A robot's tilting wrist needs a housing for the gears that turn the tool. Datum: the point where the tilt axis, across the arm, meets the tool axis.

- It tilts in a slot 88 mm wide, centred on the datum.
- Near side: the tilt reducer's output, face 40.5 mm out, Ø62 spigot, eight M4 threads on Ø46.
- Far side: a bearing cartridge with a Ø54 spigot, flange seated 42 mm out, six M3 on Ø64 and a Ø3 dowel.
- Front: the tool reducer, flange Ø84 seated 78 mm ahead, Ø64 body reaching 28.5 mm back, twelve M3 places on Ø74, one of which takes a Ø3 dowel instead of a screw.
- Two mitre gears, about Ø40, mesh at the datum in grease, which must stay in and be renewable.
- Peak tilt torque is 56 N m, with 10 kg on the tool.
- 300 a year.

Two bores meet in this housing, so it is cast in A356 over one sand core and machined from five sides.

A Ø94 barrel lies along the tilt axis and a Ø98 nose along the tool axis. The barrel is 84 mm wide, 2 mm clear of the slot on each side. Only a 1 mm boss round the reducer's spigot stands closer.

The near side has no room for screw heads outside. The M4 screws therefore go in from the far bore, through a 9 mm floor. Each carries 56 / (8 × 0.023) = 304 N, which friction can hold.

Those screw holes open into the grease, so the near face has two O-ring grooves, inside and outside the screw circle. Chamfers at the other two bores take O-rings as well. Two opposite M10 plugs serve for filling and draining.

CAD program (CadQuery, mm):

```python
"""Wrist body."""

import math
import cadquery as cq

STOCK = 2
BLEND = 3
CORD, GLAND_CHAMFER = 1.5, 2.1  # an O-ring lies in the chamfer of each greased bore
PITCH = {3: 0.5, 4: 0.7, 5: 0.8, 6: 1, 8: 1.25, 10: 1.5, 12: 1.75}
CLEAR = {3: 3.4, 4: 4.5, 5: 5.5, 6: 6.6, 8: 9, 10: 11}
THREAD = {3: 8, 4: 12, 5: 10, 6: 13, 8: 19, 12: 24}  # tapped depth of blind holes
SMALL_DOWEL_D = 3
SMALL_DOWEL_L = 12
NOSE_DOWEL_L = 24
J5_SHAFT, J5_OUTPUT, J5_OUT_PCD, J5_OUT_COUNT = 26, 62, 46, 8
J6_FLANGE_T, J6_PCD, J6_BODY, J6_DEPTH = 7, 74, 64, 28.5
WAVE_SCREWS = 12
WRIST_R, WRIST_HALF, NOSE_D, J6_SEAT = 47, 42, 98, 78
WRIST_PILOT, PILOT_BOSS, CROSS_BORE, CROSS_FLOOR, GEAR_BORE = 2.5, (70, 1), 54, -31.5, 46
FACE_SEALS, SEAL_GROOVE = (34, 54), (2.1, 1.2)  # two O-rings on the J5 output face, inside and outside its screws: their bores, and the grooves' width and depth
CARTRIDGE_PCD = 64


def polar(radius, angle):
    return radius * math.cos(math.radians(angle)), radius * math.sin(math.radians(angle))


def circle_of(count, pcd, start=0):
    return [polar(pcd / 2, start + 360 * k / count) for k in range(count)]


NOSE_DOWEL_DEPTH = (NOSE_DOWEL_L - J6_FLANGE_T) / 2
CARTRIDGE_POINTS = circle_of(6, CARTRIDGE_PCD, 30)
CARTRIDGE_DOWEL = [polar(CARTRIDGE_PCD / 2, 180)]
NOSE_DOWEL, *NOSE_POINTS = circle_of(WAVE_SCREWS, J6_PCD, 75)  # the dowel passes one of the holes in the reducer's flange


def revolved(rows):
    """A turned shape about Z, from the diameter and height of each corner."""
    points = [(d / 2, z) for d, z in rows]
    return cq.Workplane("XZ").polyline(points).close().revolve(360, (0, 0, 0), (0, 1, 0))


def seat(d, depth, lead_in):
    """A bore with its lead-in."""
    return revolved([(0, -depth), (d, -depth), (d, -lead_in), (d + 2 * lead_in, 0), (d + 2 * lead_in, 1), (0, 1)])


def tapped(d):
    """A blind thread, drilled two pitches deeper."""
    depth, core = THREAD[d], round(d - PITCH[d] + 0.01, 1)
    drilled = depth + 2 * PITCH[d]
    return revolved([(0, -drilled - core / 2 * math.tan(math.radians(20))), (core, -drilled), (core, -depth), (d, -depth), (d, 1), (0, 1)])


def reamed(d, depth):
    return revolved([(0, -depth - 1 - (d - 0.2) / 2 * math.tan(math.radians(20))), (d - 0.2, -depth - 1), (d - 0.2, -depth), (d, -depth), (d, 1), (0, 1)])


def put(plane, shape, points=((0, 0),)):
    """Copies of a shape at points of a plane."""
    solid = shape.val()
    return cq.Workplane(plane).pushPoints(list(points)).eachpoint(lambda loc: solid.moved(loc), True)


def seal_groove(bore):
    """Its inner and outer diameter."""
    return bore + CORD - SEAL_GROOVE[0], bore + CORD + SEAL_GROOVE[0]


def wrist_casting():
    half = WRIST_HALF + STOCK
    shoulder = WRIST_R - (half - 4) / half
    barrel = (
        cq.Workplane("XY")
        .polyline([
            (0, -half), (WRIST_R - 5, -half), (shoulder, 4 - half), (WRIST_R, 0),
            (shoulder, half - 4), (WRIST_R - 5, half), (0, half),
        ])
        .close()
        .revolve(360, (0, 0, 0), (0, 1, 0))
    )
    return (
        cq.Workplane("XY")
        .polyline([(0, 0), (0, WRIST_R - 4), (40, NOSE_D / 2), (J6_SEAT, NOSE_D / 2), (J6_SEAT, 0)])
        .close()
        .revolve(360, (0, 0, 0), (1, 0, 0))
        .intersect(cq.Workplane("XY").box(300, 2 * half, 300))
        .union(barrel)
        # the inside corners between nose and barrel
        .edges()
        .filter(lambda e: e.geomType() not in ("LINE", "CIRCLE") and e.BoundingBox().ylen > 10)
        .fillet(2 * BLEND)
    )


CARTRIDGE_FACE = cq.Plane((0, WRIST_HALF, 0), (1, 0, 0), (0, 1, 0))
BOSS_FACE = cq.Plane((0, -WRIST_HALF - PILOT_BOSS[1], 0), (1, 0, 0), (0, -1, 0))
J5_FACE = cq.Plane((0, WRIST_PILOT - WRIST_HALF - PILOT_BOSS[1], 0), (1, 0, 0), (0, -1, 0))
NOSE_FACE = cq.Plane((J6_SEAT, 0, 0), (0, 1, 0), (1, 0, 0))

wrist = wrist_casting().intersect(cq.Workplane("XY").box(300, 2 * WRIST_HALF, 300))
wrist = wrist.union(
    cq.Workplane("XZ", origin=(0, -WRIST_HALF, 0)).circle(PILOT_BOSS[0] / 2).extrude(PILOT_BOSS[1])
)
wrist = wrist.cut(cq.Workplane("YZ").circle(GEAR_BORE / 2).extrude(J6_SEAT - J6_DEPTH))

# cross bore and cartridge face
wrist = wrist.cut(put(CARTRIDGE_FACE, seat(CROSS_BORE, WRIST_HALF - CROSS_FLOOR, GLAND_CHAMFER)))
wrist = wrist.cut(put(CARTRIDGE_FACE, tapped(3), CARTRIDGE_POINTS))
wrist = wrist.cut(put(CARTRIDGE_FACE, reamed(SMALL_DOWEL_D, SMALL_DOWEL_L / 2), CARTRIDGE_DOWEL))

# J5 output face
wrist = wrist.cut(put(BOSS_FACE, seat(J5_OUTPUT + 0.02, WRIST_PILOT, 0.3)))
wrist = wrist.cut(cq.Workplane(BOSS_FACE).circle((J5_SHAFT + 3) / 2).extrude(-WRIST_PILOT - 2))
for bore in FACE_SEALS:
    inner, outer = seal_groove(bore)
    wrist = wrist.cut(cq.Workplane(J5_FACE).circle(outer / 2).circle(inner / 2).extrude(-SEAL_GROOVE[1]))

# grease holes, above and below
wrist = wrist.cut(cq.Workplane("XY").circle(5).extrude(WRIST_R + 1, both=True))

# screw holes through the floor of the cross bore
wrist = wrist.cut(
    cq.Workplane("XZ", origin=(0, CROSS_FLOOR + 1, 0))
    .polarArray(J5_OUT_PCD / 2, 0, 360, J5_OUT_COUNT)
    .circle(CLEAR[4] / 2)
    .extrude(12)
)

# J6 seat
wrist = wrist.cut(put(NOSE_FACE, seat(J6_BODY + 0.02, J6_DEPTH + 0.5, GLAND_CHAMFER)))
wrist = wrist.cut(put(NOSE_FACE, tapped(3), NOSE_POINTS))
wrist = wrist.cut(put(NOSE_FACE, reamed(SMALL_DOWEL_D, NOSE_DOWEL_DEPTH), [NOSE_DOWEL]))

result = wrist
```
